We need the last gear wheel for a robot's shoulder drives: two per arm, 800 a year. It runs in oil and turns back and forth under up to 1,800 Nm.

Measure from the outer face of the shaft's flange, positive outward. The flange is 132 mm across and 14 mm thick, with ten M10 threads on a 112 mm circle. An 88 mm pilot stands 9 mm beyond it.

The mating pinion has 14 teeth of module 2.5, shifted +0.3, with its axis 150 mm away. Its teeth run from −23 to +21, and each flank leans 0.6° along the axis, the teeth thick at their outer end, so that play can be shimmed out. The ratio is to be about 7.6.

A bearing boss of 152 mm reaches up to −17, with the bearing 1 mm further. Keep everything between −24 and +21, and within 142 mm of the axis. We can't finish flanks after hardening.

A centre distance of 150 mm and a ratio near 7.6 give 106 teeth of module 2.5, shifted −0.3. At 1,800 Nm the teeth carry 1,800 / 0.1325 = 13.6 kN, so the face is 40 mm wide, inside the pinion's 44. The flanks lean the opposite way to the pinion's.

A wheel quenched whole would warp, and nothing here could correct it. So the blank is tempered 42CrMo4, turned, drilled and hobbed. Only the teeth are induction-hardened, while the cold body holds them round. The 88 mm bore is then ground true to the teeth and pressed lightly on the pilot.

The rim overhangs a 13 mm web on both sides. The inner recess, 240 mm wide, lets the rim reach over the bearing boss. The outer one sinks the M10 heads below the rim's face. A 136 mm recess takes the flange's edge and leaves 8 mm of web under the screws.

The model, in CadQuery:

```python
"""Output wheel. z points outward, and the outer face of the shaft's flange lies at z = 151."""

import cadquery as cq
from math import acos, cos, degrees, pi, radians, sin, tan

# main gear
MODULE = 2.5
TEETH = 106
SHIFT = -0.3
WEDGE = -0.6  # degrees that each flank leans along the axis; positive, the teeth are thick at their high end
THINNED = 0.002  # off a tooth's thickness: half the play of a mesh that has been set
RADIUS = MODULE * TEETH / 2
TIP = MODULE * (TEETH + 2 + 2 * SHIFT)
ROOT = TIP - 4.5 * MODULE

Z0, Z1 = 130, 170
EDGE = 0.5


def polar(radius, angle):
    return radius * cos(radians(angle)), radius * sin(radians(angle))


def half_tooth(r, thinned):
    """Half the angle that a 20 degree involute tooth takes at radius r, in degrees."""
    involute = lambda a: tan(a) - a
    pressure = radians(20)
    thickness = MODULE * (pi / 2 + 2 * SHIFT * tan(pressure)) - thinned
    return degrees(thickness / 2 / RADIUS + involute(pressure) - involute(acos(min(1, RADIUS * cos(pressure) / r))))


def thinned_at(z):
    """What is off a tooth's thickness, z from the middle of its face."""
    return THINNED - 2 * z * tan(radians(WEDGE))


def tooth_outline(z):
    """All the teeth in one plane, each flank as an arc; one tooth points along x."""
    thinned = thinned_at(z - (Z0 + Z1) / 2)
    root, tip = ROOT / 2, TIP / 2
    radii = (root, (root + tip) / 2, tip)
    halves = [half_tooth(r, thinned) for r in radii]
    pitch = 360 / TEETH

    outline = cq.Workplane("XY", origin=(0, 0, z)).moveTo(*polar(root, -pitch + halves[0]))
    for k in range(TEETH):
        low = [polar(r, k * pitch - half) for r, half in zip(radii, halves)]
        high = [polar(r, k * pitch + half) for r, half in zip(radii, halves)]
        outline = (
            outline.lineTo(*low[0])
            .threePointArc(low[1], low[2])
            .lineTo(*high[2])
            .threePointArc(high[1], high[0])
        )
    return outline.close().val()


# toothed blank
blank = cq.Workplane(obj=cq.Solid.makeLoft([tooth_outline(Z0), tooth_outline(Z1)], True))

# bore and recesses, with a chamfer on each square edge that stands out
bore = (
    cq.Workplane("XZ")
    .polyline([
        (0, Z0),
        (120 + EDGE, Z0), (120, Z0 + EDGE), (120, 146),
        (68 + EDGE, 146), (68, 146 + EDGE), (68, 151),
        (44 + EDGE, 151), (44, 151 + EDGE), (44, 159 - EDGE), (44 + EDGE, 159),
        (120, 159), (120, Z1 - EDGE), (120 + EDGE, Z1),
        (0, Z1),
    ])
    .close()
    .revolve(360, (0, 0), (0, 1))
)

# screws
screws = (
    cq.Workplane("XY", origin=(0, 0, 159))
    .polarArray(112 / 2, 0, 360, 10)
    .circle(11 / 2)
    .extrude(-9)
)

result = blank.cut(bore, clean=False).cut(screws, clean=False)
```
